Design the driven end of a conveyor roller. It closes the roller's tube, holds one bearing, and is turned by a flat belt pressed against it from below.

- Distances are from the roller's middle. The steel tube is 60 mm outside and ends at 160 mm, with a seat 56.5 mm in diameter and 19 mm deep.
- Bearing: 15 × 35 × 11 mm, from 194 to 205 mm. It must not move outward.
- Belt: 25 mm wide, 1.5 mm thick, centred at 191 mm, running at 53.4 m/min. The roller's surface must run at 60 m/min.
- The conveyor's wall stands at 216 mm.
- The belt is pressed on with 80 N, in wood dust. The wheel that presses it is 28 mm wide and centred under it.
- 800 a year.

The speeds set the belt's diameter. Taken at mid-thickness, (D + 1.5) / 60 must equal 53.4 / 60, so D is 52 mm. That makes a groove 4 mm deep in the 60 mm body. It is 30 mm wide, which gives the belt 2.5 mm on each side, and its shoulders keep the belt from wandering off. The belt fills only 1.5 mm of the depth, so the pressing wheel reaches 2.5 mm into the groove, with 1 mm on each side; the groove must not be made narrower.

The head is turned from 6061-T6 bar. Spigot, groove and bearing seat are cut in one chucking, so belt, bearing and tube share one axis.

The spigot is 56.56 mm, a 0.06 mm press fit in the tube. The bearing goes in from the tube's side, into a 34.985 mm seat, and stops against a lip with a 28 mm bore. The lip holds it from moving outward. About 8.5 mm of metal remains between groove and bearing. The head ends at 209 mm, 7 mm from the wall.

The part in build123d (millimetres):

```python
"""Drive head."""

import math
from build123d import *

BEARINGS = {"6202": (15, 21.4, 35, 11), "6005": (25, 32, 47, 12), "6805": (25, 28.8, 37, 7)}  # bore, over the inner ring, outside, width
METAL_GRIP = 0.015
ROLLER_D = 60
ROLLER_SEAT_D = 56.5
ROLLER_SEAT_L = 18
PLUG_GRIP = 0.06
TUBE_Y, ROLLER_END = (-160, 204), 209
BEARING_Y = 194
FLAT_Y = -191
HEAD_D = 52
HEAD_GROOVE = (-FLAT_Y - 15, -FLAT_Y + 15)
ADD = Mode.ADD
CUT = Mode.SUBTRACT


def outline(*points):
    """A face through points (u, v), with a radius at those given as (u, v, radius)."""
    if sum(a[0] * b[1] - a[1] * b[0] for a, b in zip(points, points[1:] + points[:1])) < 0:
        points = points[::-1]
    with BuildSketch() as face:
        Polygon(*[p[:2] for p in points], align=None)
        for radius in sorted({p[2] for p in points if len(p) > 2}):
            corners = [p for p in points if p[2:] == (radius,)]
            fillet([v for v in face.vertices() if any(math.dist((v.X, v.Y), p[:2]) < 0.001 for p in corners)], radius)
    return face.sketch


def turned(*points, mode=ADD):
    """Revolves the half section through points (radius, z) about z."""
    revolve(Plane.XZ * outline(*points), Axis.Z, mode=mode)


def roller_end(tube_end):
    """The plug in a roller tube that ends at tube_end. Its bearing is pressed in against the lip."""
    _, _, outside, width = BEARINGS["6202"]
    spigot, seat, start, floor = (ROLLER_SEAT_D + PLUG_GRIP) / 2, (outside - METAL_GRIP) / 2, tube_end - ROLLER_SEAT_L, BEARING_Y + width
    turned((14, ROLLER_END), (ROLLER_D / 2 - 1, ROLLER_END), (ROLLER_D / 2, ROLLER_END - 1), (ROLLER_D / 2, tube_end), (spigot, tube_end), (spigot, start + 1), (spigot - 1, start),
           (seat + 0.5, start), (seat + 0.5, BEARING_Y - 2), (seat, BEARING_Y - 1), (seat, floor), (14, floor))


with BuildPart() as head:
    roller_end(-TUBE_Y[0])
    turned(*[(d / 2, z) for d, ends in ((HEAD_D, HEAD_GROOVE), (ROLLER_D + 2, HEAD_GROOVE[::-1])) for z in ends], mode=CUT)

result = head.part
```
